A forge vehicle gets its power through a 38 mm cable from a wall reel. High on the vehicle's mast a drum turns freely about an upright axis, so that the cable never twists. Something must hold the cable away from the drum and turn the drum with it.

- Drum: mild steel shell, 600 mm in diameter, 8 mm thick.
- The cable's grip clamps round a 60 mm bar or tube at the outer end, and reaches 110 mm beyond it.
- That end should stand at least 1.0 m from the drum's axis, and no more than 1.35 m, so as to stay inside the bay when the vehicle turns.
- The reel pulls with up to 600 N, from any side or below.
- Outdoor-grade paint, warm air, some shaking.
- Production: six a year.

A plain tube, welded radially to the drum's shell, does the job. It is 900 mm long, which puts its end 1.2 m from the axis and the grip's tip 1.31 m. There a 600 N pull can turn the drum with up to 786 N m, far more than slip-ring bearings resist.

The grip sets the outside at 60 mm. With a 4 mm wall, the pull bends the root with 0.6 kN × 1.01 m = 0.61 kN m. On a section modulus of 9,240 mm³ that is 66 MPa, so mild steel S235 is strong enough, even for a pull straight across the arm. A solid bar would be stronger still but weigh 20 kg at the top of the mast; the tube weighs 5.

Both ends are cut square on the saw. The joint to the round shell is closed by its weld, and nothing needs drilling, because the grip clamps on.

CAD program (CadQuery, mm):

```python
"""Cable arm. Z runs outward along the level arm, from its welded end, which is 300 from the drum's axis."""

import cadquery as cq

ARM_D = 60
ARM_WALL = 4
ARM_L = 900

outside = ARM_D
bore = ARM_D - 2 * ARM_WALL
length = ARM_L

result = cq.Workplane("XY").circle(outside / 2).circle(bore / 2).extrude(length)
```
